A U-shaped defrost heater lies in two open-bottomed slots in each end plate of a freezer's coil. Something has to keep it from falling out, yet let it be changed in service. Datum: an M4 thread in the end plate, midway between the slots.
- The slots are 8.4 mm wide, centred 60 mm to either side.
- The heater's legs are 8 mm in diameter, with their axes 12 mm above the datum. They should stay at the top of the slots.
- The heater weighs 0.23 kg and is held at two end plates.
- A sloping drip tray passes below: 28 mm under the datum, and 13 mm under it at a point 70 mm towards the front.
- The heater's bare bend, close to one of the plates, reaches 300 °C. Otherwise wet, down to -35 °C.
- 6,000 a year.

Each strap carries about 1.1 N, so heat and water matter more than strength. A plastic clip would not last next to a 300 °C bend. Flat 1.5 mm aluminium 5052 does, and it doesn't rust.

The strap is a plain laser-cut rectangle, 140 x 16 mm, with one 4.5 mm hole in the middle for an M4 screw. Its upper edge stands 8 mm above the hole, exactly where the underside of the heater's legs lies, so the legs rest on it. It reaches 5.8 mm past the outer side of each slot, which closes both slots even if it sits slightly turned.

The lower edge is 8 mm below the hole and clears the tray at its nearest point by about 5 mm. With the hole central, the strap fits either way round, and a single screw at each end frees the heater. Corners are rounded to 2 mm and the edges tumbled, as hands reach in here.

CAD program (build123d, mm):

```python
"""Heater strap."""

from build123d import *

X, Y, Z = Vector(1, 0, 0), Vector(0, 1, 0), Vector(0, 0, 1)
CUT = Mode.SUBTRACT
DRAFT = 1
CHEEK_T = 1.5
HEATER_YS = (200, 320)
STRAP_H = 16


def seat(at, out):
    """The place of a piece whose z axis points along out."""
    return Plane(Vector(at), x_dir=Y if abs(out.X) == 1 else X - out * out.X, z_dir=out).location


def pins(starts, way, d, length, mode=Mode.ADD):
    with Locations(*[seat(at, way) for at in starts]):
        Cylinder(d / 2, length, align=(Align.CENTER, Align.CENTER, Align.MIN), mode=mode)


def holes(places, axis, d, reach=8):
    pins([Vector(at) - axis * reach for at in places], axis, d, 2 * reach, CUT)


def pad(at, way, w, h, depth, r=0, taper=DRAFT, crown=0):
    """A drafted block on a rectangle about at, with corner radius r and its far edges rounded by crown."""
    with BuildPart() as part:
        with BuildSketch():
            Rectangle(w, h)
        extrude(amount=depth, taper=taper)
        if r:
            fillet(part.edges().filter_by(Plane.XY, reverse=True), r)
        if crown:
            fillet(part.faces().sort_by(Axis.Z)[-1].edges(), crown)
    return seat(at, way) * part.part


with BuildPart() as strap:  # closes the slots under the heater
    add(pad((0, 0, 0), Z, HEATER_YS[1] - HEATER_YS[0] + 20, STRAP_H, CHEEK_T, 2, 0))
    holes([(0, 0, 0)], Z, 4.5)

result = strap.part
```
